What keeps our robot motorcycle upright is a wheel that a motor speeds up and slows down, at up to 3,000 rpm and 0.04 N m. It needs an inertia of at least 3 × 10⁻⁵ kg m² and should weigh under 80 g, since it hangs on the motor's own bearings.

It seats on a hub face 22 mm across. From that face, on the axis, rises a spigot 9.97 mm across and 3.5 mm long. Four M3 threads lie on a 16 mm circle, for screws with 5.7 mm heads.

The wheel stands out through slots in two side plates. The plates' inner faces are 15 mm to either side of the axis; each slot is 55 mm high, centred on the axis, and 7 mm wide, from 1.5 mm on the hub's side of its face to 5.5 mm on the spigot's side. Hands may touch the rim. Make 200 a year.

Inertia per gram is best far out, so the mass goes into a rim from 40 to 60 mm across. In 4 mm stainless steel it weighs 50 g and gives 0.05 × (0.03² + 0.02²) / 2 = 3.2 × 10⁻⁵ kg m². With its centre and spokes the whole wheel weighs 68 g, under the limit of 80 g. A solid disc would weigh 90 g, over the limit.

At 60 mm the wheel passes the slots: it is 52 mm high where it enters the plate, against 55 mm. Its 4 mm thickness leaves 1.5 mm on each side.

Eight spokes, 3 mm wide, join the rim to a centre 24 mm across, which covers the whole hub face and the screw heads. The windows' corners have a 2 mm radius.

The blank is laser cut from plate, which needs no tool. Bore and rim are then finished in one set-up, so that the wheel runs in balance, and tumbling takes off the sharp edges.

CAD program (CadQuery, mm):

```python
"""Flywheel."""

import cadquery as cq

M3_CLEAR = 3.4
FLYWHEEL_D, FLYWHEEL_T, RIM_BORE = 60, 4, 40
SPOKES, SPOKE_W, WINDOW_ROOT_D, WINDOW_R = 8, 3, 24, 2
HUB_PCD = 16
SPIGOT_D = 10


def flywheel_windows():
    spokes = (
        cq.Workplane("XY")
        .polarArray(RIM_BORE / 2, 0, 360, SPOKES)
        .rect(RIM_BORE / 2, SPOKE_W)
        .extrude(FLYWHEEL_T)
    )
    return (
        cq.Workplane("XY")
        .circle(RIM_BORE / 2)
        .circle(WINDOW_ROOT_D / 2)
        .extrude(FLYWHEEL_T)
        .cut(spokes)
        .edges("|Z")
        .fillet(WINDOW_R)
    )


wheel = (
    cq.Workplane("XY")
    .circle(FLYWHEEL_D / 2)
    .extrude(FLYWHEEL_T)
    .cut(flywheel_windows())
    .faces(">Z")
    .workplane(origin=(0, 0, FLYWHEEL_T))
    .hole(SPIGOT_D)
    .polarArray(HUB_PCD / 2, 45, 360, 4)
    .hole(M3_CLEAR)
)

result = wheel
```
